Please design the rear housing of a hydraulic gear pump. It encloses two gears and leads oil to and from them.

Datum: Z rearward from the pump's mounting face, Y up from midway between the shafts, inlet at +X.

- Gears: 47.9 tips, axes at Y ±21. With a 6 mm thrust plate at each end, they need 45.2 from Z 52. Mesh centre Z 74.6.
- Plate seals: a rubber seal behind each thrust plate, the rear one against your floor, parts outlet from inlet pressure. Its inner edge runs 15 from each gear's axis and crosses between them at X -1.5. Its ends press on the gear bores on the inlet side.
- Bushes: 28 × 30, one behind each gear, from Z 97.7. Their far ends must drain to the inlet.
- Cover: joint at Z 56, with an oval recess 72 × 114 reaching Z 52. Its O-ring seals on your end face there.
- M12 studs at (±41.5, ±41), 24 deep; 8 mm dowels at (44, 22) and (-44, -18), 13 deep.
- Rear ports: G1 at X 30, G3/4 at X -30, Y 0.

Outlet pressure is 275 bar; each bush takes 17 kN toward the inlet. Rear limit Z 155. Outdoor use. 10,000 a year.

Two passages have to turn from the mesh to the rear face, and one must hold 275 bar. Drilled, they would need plugs. I cast the body in ductile iron round a sand core that forms both, 26 mm for suction and 20 mm for pressure. The side pads leave about 18 mm of iron outside the pressure passage's bend.

The outside parts at Y 0 with 3 degrees of draft. Round each gear the bore is 48 mm, 0.05 clear of the tips, and the crown over it is 24.5 mm thick.

An oval spigot, 0.06 smaller a side than the cover's recess, carries the O-ring's sealing face. Gear bores, bush seats, spigot and dowel holes are machined in one set-up so that the shafts line up. A 30 degree lead-in at the mouth lets plates and seals enter unhurt.

A 6 mm drain runs between the bush seats, not through them, and opens into a shallow sump on the inlet side. The rear face ends at Z 138.

CAD program (build123d, mm):

```python
"""Body."""

import math
from build123d import *

CENTRES = 42
CHAMBER_D = 48
GEAR_W = 33
END_PLAY = 0.2
AXIS_Y = CENTRES / 2
DRIVE, IDLER = AXES = [(0, AXIS_Y), (0, -AXIS_Y)]
BUSH_OD = 28
BUSH_L = 30
BUSH_SUNK = 0.5
STUD_D = 12
PLATE_T = 6
DRAFT, CROWN_R, CORNER_R, CROWN_BLEND = 3, 48.5, 11, 8
STUD_X = 41.5
STUD_Y = 41
STUDS = [(x, y) for x in (-STUD_X, STUD_X) for y in (-STUD_Y, STUD_Y)]
JOINT_Z = 56
SPIGOT_R, SPIGOT_H, SPIGOT_PLAY, SPIGOT_FILLET, SPIGOT_CHAMFER = 36, 4, 0.06, 1, 0.8  # oval interlock
DOWELS = [(44, 22), (-44, -18)]  # they locate the cover, which fits one way round only
DOWEL_TIGHT = 7.99
DOWEL_DEPTH, DOWEL_DRILL, DOWEL_DRILLED = 14, 7.8, 15
SEAT_DEPTH, CHAMFER = BUSH_SUNK + BUSH_L, 0.5  # each bush is pressed down to a shoulder
ROOM_D, ROOM_DEPTH = 26, 34  # oil room beyond that shoulder
DRAIN_X, DRAIN_D = 5, 6  # joins the bushes' far ends to the inlet; it lies between the seats, so that they are whole
UNDERCUT_D, UNDERCUT_W, UNDERCUT_IN = 25, 2.5, 7.5  # joins each oil room to the drain
SUMP_X, SUMP_D, SUMP_DEPTH = 11, 14, 2  # joins the drain to the inlet, behind the thrust plate
EDGE_R = 1.5
LENGTH, BODY_W, BODY_H = 138, 110, 104
PAD_SPAN, PAD_Z, PAD_L, PAD_FILLET = 133, 93.5, 73, 5
CROWN_Z, CROWN_ROUND = 103, 8
DIP_W, DIP_L, DIP_Z, DIP_DEPTH, DIP_R = 42, 20, 118, 10, 6  # hollow between crown and port block
WAIST_SLOT = (38, 20)  # clears the cusps between the gear bores
MOUTH_LEAD, MOUTH_ANGLE = 0.5, 30  # lead-in for gears, plates and seals
MOUTHS = [(-0.3, y) for _, y in AXES]  # it narrows toward the inlet, where the front seal's ends have to fill it
STUD_DRILL, STUD_THREAD, STUD_DRILLED = 10.2, 27, 33
PORTS = [(1, 33.25, 2.309, 30.75, 42, 26), (-1, 26.44, 1.814, 24.5, 34, 20)]
PORT_X, PORT_SEAT, PORT_THREAD, PORT_DEPTH = 30, 0.3, 25, 29
GALLERY_X, GALLERY_Z, GALLERY_BEND = 48, 111, 16
MOUTH_Z = JOINT_Z - SPIGOT_H
FLOOR_Z = MOUTH_Z + GEAR_W + 2 * PLATE_T + END_PLAY
MID_Z = (MOUTH_Z + FLOOR_Z) / 2
ON_PLANE = (Align.CENTER, Align.CENTER, Align.MIN)


def tan(degrees):
    return math.tan(math.radians(degrees))


def rounds(places, d, z0, z1):
    """Cylinders along Z, for bores and bosses."""
    with BuildPart(mode=Mode.PRIVATE) as part:
        with Locations(*[(x, y, z0) for x, y in places]):
            Cylinder(d / 2, z1 - z0, align=ON_PLANE)
    return part.part


def oval(r):
    with BuildSketch(mode=Mode.PRIVATE) as sketch:
        SlotCenterToCenter(CENTRES, 2 * r, rotation=90)
    return sketch.sketch


def bush_seats(z, way):
    """Two bush seats and their drain, sunk from the face at z."""
    with BuildPart(mode=Mode.PRIVATE) as seats:
        add(rounds(AXES, BUSH_OD, 0, SEAT_DEPTH))
        add(rounds(AXES, ROOM_D, 0, ROOM_DEPTH))
        with BuildSketch(Plane.XY.offset(ROOM_DEPTH)), GridLocations(0, CENTRES - UNDERCUT_IN, 1, 2):
            SlotCenterToCenter(UNDERCUT_IN, UNDERCUT_D, rotation=90)
        extrude(amount=-UNDERCUT_W)
        add(rounds([(DRAIN_X, 0)], DRAIN_D, 0, ROOM_DEPTH))
        add(rounds([(SUMP_X, 0)], SUMP_D, 0, SUMP_DEPTH))
        with Locations(*AXES):
            Cone(BUSH_OD / 2 + CHAMFER, BUSH_OD / 2, CHAMFER, align=ON_PLANE)
    return Plane((0, 0, z), (1, 0, 0), (0, 0, way)) * seats.part


def dowel_holes(d, way):
    """Reamed from the joint face, and drilled a little deeper."""
    with BuildPart(mode=Mode.PRIVATE) as holes:
        for size, depth in ((d, DOWEL_DEPTH), (DOWEL_DRILL, DOWEL_DRILLED)):
            add(rounds(DOWELS, size, *sorted((JOINT_Z, JOINT_Z + way * depth))))
    return holes.part


def body_form():
    """The outside of the body, parted at Y = 0. It runs on past the four faces that are machined."""
    past, top = 10, BODY_H / 2
    with BuildPart(mode=Mode.PRIVATE) as form:
        with BuildSketch(Plane.ZX):
            with Locations(((MOUTH_Z + LENGTH) / 2, 0)):
                Rectangle(LENGTH - MOUTH_Z + 2 * past, BODY_W)
            with Locations((PAD_Z, 0)):
                Rectangle(PAD_L, PAD_SPAN + 2 * past)
        extrude(amount=top, taper=DRAFT)
        inner = lambda e: abs(e.center().X) < PAD_SPAN / 2 and MOUTH_Z - past / 2 < e.center().Z < LENGTH + past / 2
        fillet(form.edges().filter_by(inner).filter_by_position(Axis.Y, 1, top - 1), PAD_FILLET)
        fillet(form.faces().sort_by(Axis.Y)[-1].edges().filter_by(inner), CORNER_R)
        with BuildPart() as crown:
            with BuildSketch(Plane((0, AXIS_Y, 0), (0, -1, 0), (-1, 0, 0))) as section:
                Polygon((0, MOUTH_Z - past), (CROWN_R, MOUTH_Z - past), (CROWN_R, CROWN_Z), (0, CROWN_Z + CROWN_R * tan(DRAFT)), align=None)
                fillet(section.vertices().sort_by_distance((CROWN_R, CROWN_Z))[0], CROWN_ROUND)
            revolve(axis=Axis((0, AXIS_Y, 0), (0, 0, 1)))
            split(bisect_by=Plane.ZX)
        split(bisect_by=Plane.XY.offset(MOUTH_Z - past / 2))
        foot = form.edges().filter_by_position(Axis.Y, top - 0.01, top + 0.01).filter_by_position(Axis.Z, MOUTH_Z, DIP_Z)
        fillet(foot.filter_by(lambda e: abs(e.center().X) < STUD_X - 2), CROWN_BLEND)
        with BuildPart(mode=Mode.SUBTRACT) as dip:
            with BuildSketch(Plane.ZX.offset(top - DIP_DEPTH)):
                with Locations((DIP_Z, 0)):
                    Rectangle(DIP_L, DIP_W)
            extrude(amount=CROWN_R, taper=-DRAFT)
            fillet(dip.edges().sort_by(Axis.Y)[:8], DIP_R)
        fillet(form.edges(Select.LAST).filter_by_position(Axis.Y, top - 0.01, top + DIP_R), EDGE_R)
        mirror(about=Plane.ZX)
    return form.part


def gallery(side, d, end=LENGTH):
    """A cored passage from the mesh of the gears to a port."""
    with BuildPart(mode=Mode.PRIVATE) as passage:
        with BuildLine(Plane.XZ):
            FilletPolyline((0, MID_Z), (side * GALLERY_X, MID_Z), (side * PORT_X, GALLERY_Z), (side * PORT_X, end), radius=GALLERY_BEND)
        with BuildSketch(Plane((0, 0, MID_Z), (0, 0, -1), (side, 0, 0))):
            Circle(d / 2)
        sweep()
    return passage.part


with BuildPart() as body:
    add(body_form())
    with Locations((0, 0, JOINT_Z)):
        Box(PAD_SPAN, 2 * BODY_H, LENGTH - JOINT_Z, align=ON_PLANE, mode=Mode.INTERSECT)
    fillet(body.faces().sort_by(Axis.Z)[-1].edges(), EDGE_R)
    with BuildSketch(Plane.XY.offset(MOUTH_Z)):
        add(oval(SPIGOT_R - SPIGOT_PLAY))
    extrude(amount=SPIGOT_H)
    fillet(body.edges(Select.LAST).group_by(Axis.Z)[-1], SPIGOT_FILLET)
    chamfer(body.faces().sort_by(Axis.Z)[0].edges(), SPIGOT_CHAMFER)
    with BuildSketch(Plane.XY.offset(MOUTH_Z)):
        with Locations(*AXES):
            Circle(CHAMBER_D / 2)
        SlotOverall(*WAIST_SLOT)
    extrude(amount=FLOOR_Z - MOUTH_Z, mode=Mode.SUBTRACT)
    with Locations(*[(x, y, MOUTH_Z) for x, y in MOUTHS]):
        Cone(CHAMBER_D / 2 + MOUTH_LEAD, CHAMBER_D / 2 - MOUTH_LEAD, 2 * MOUTH_LEAD / tan(MOUTH_ANGLE), align=ON_PLANE, mode=Mode.SUBTRACT)
    add(bush_seats(FLOOR_Z, 1), mode=Mode.SUBTRACT)
    add(dowel_holes(DOWEL_TIGHT, 1), mode=Mode.SUBTRACT)
    add(rounds(STUDS, STUD_D, JOINT_Z, JOINT_Z + STUD_THREAD), mode=Mode.SUBTRACT)
    add(rounds(STUDS, STUD_DRILL, JOINT_Z, JOINT_Z + STUD_DRILLED), mode=Mode.SUBTRACT)
    for side, thread, _, drill, seat, bore in PORTS:
        add(gallery(side, bore), mode=Mode.SUBTRACT)
        for d, depth in ((seat, PORT_SEAT), (thread, PORT_THREAD), (drill, PORT_DEPTH)):
            add(rounds([(side * PORT_X, 0)], d, LENGTH - depth, LENGTH), mode=Mode.SUBTRACT)

result = body.part
```
